The side members of our cutting pallets are steel box tubes, 60 mm wide and 80 mm high with 5 mm walls and outside corners of 10 mm radius. Their ends are open, and I want them closed.

The closure keeps slag out. It is also what the pallet stops against: a rubber buffer, 50 mm in diameter, meets it on the tube's axis. Normally the pallet only creeps up to the buffer. If the slow-down switch fails, a loaded pallet arrives at full speed, and I put the peak at 8 kN on each buffer.

Nothing may stand out beyond the tube's outline, because guards and tracks pass close by. We use 480 a year.

A flat plate with the tube's own outline, 60 x 80 mm with 10 mm corners, closes the end and stays inside the section. It is laser-cut from S235, which welds to the tube all round. The bead would stand out beyond the outline, so the seam is ground flush on all four sides and round the corners. The buffer presses the plate onto the tube's end, so the ground seam carries none of the push itself, only the bending at the plate's edges.

The thickness comes from the failed switch. Spread over the buffer's face, 8 kN is 4.1 MPa. Taken over the whole opening of 50 x 70 mm, with the edges held by the weld, a 5 mm plate sees about 0.436 x 4.1 x (50/5)² = 178 MPa, below the yield of 235. At 4 mm the same sum gives 278 MPa, above the yield. Grinding thins the seam, which may then hold the edges less. If they only rested on the tube, the factor would be 0.453 and the 5 mm plate would see about 185 MPa, still below the yield.

The buffer is only as wide as the opening, so its push lands on the plate between the side walls. But it covers about 1960 of the 3500 mm² that the sum loads, so the real stress should be lower. The plate has no holes, and either face can go outward.

CAD program (build123d, mm):

```python
"""Pallet end cap."""

import math
from collections import namedtuple
from build123d import *

Tube = namedtuple("Tube", "w h wall")  # outside corners are 2 x wall
PALLET_SIDE = Tube(60, 80, 5)
PALLET_CAP = 5
UP = (0, 0, 1)
BACK = (0, 1, 0)
RIGHT = (1, 0, 0)


def bend_of(before, corner, after, radius):
    """Start, middle and end of the arc that rounds a corner."""
    a, b = (before - corner).normalized(), (after - corner).normalized()
    half = math.radians(a.get_angle(b)) / 2
    return [corner + a * (radius / math.tan(half)), corner + (a + b).normalized() * (radius / math.sin(half) - radius), corner + b * (radius / math.tan(half))]


def outline(*corners):
    """A sketch through corners (u, v), or (u, v, radius) where they are round."""
    points = [Vector(c[0], c[1]) for c in corners]
    runs = [bend_of(points[k - 1], points[k], points[(k + 1) % len(points)], c[2]) if len(c) > 2 and c[2] else [points[k]] for k, c in enumerate(corners)]
    with BuildSketch() as sketch:
        with BuildLine():
            for last, run in zip(runs[-1:] + runs, runs):
                if (run[0] - last[-1]).length > 1e-6:
                    Line(last[-1], run[0])
                if len(run) > 1:
                    ThreePointArc(*run)
        make_face()
    return sketch.sketch


def oblong(u0, u1, v0, v1, radius=0):
    return outline((u0, v0, radius), (u1, v0, radius), (u1, v1, radius), (u0, v1, radius))


def along(axis, sketch, start, end, mode=Mode.ADD):
    """Extrudes a sketch along an axis. Its u, v are y, z along "x"; x, z along "y"; and x, y along "z"."""
    plane, way = {"x": (Plane.YZ, RIGHT), "y": (Plane.XZ, BACK), "z": (Plane.XY, UP)}[axis]
    extrude(Pos(Vector(way) * min(start, end)) * (plane * sketch), abs(end - start), dir=way, mode=mode)


def tube_end(size):
    return oblong(-size.w / 2, size.w / 2, -size.h / 2, size.h / 2, 2 * size.wall)


with BuildPart() as part:
    along("y", tube_end(PALLET_SIDE), 0, PALLET_CAP)

result = part.part
```
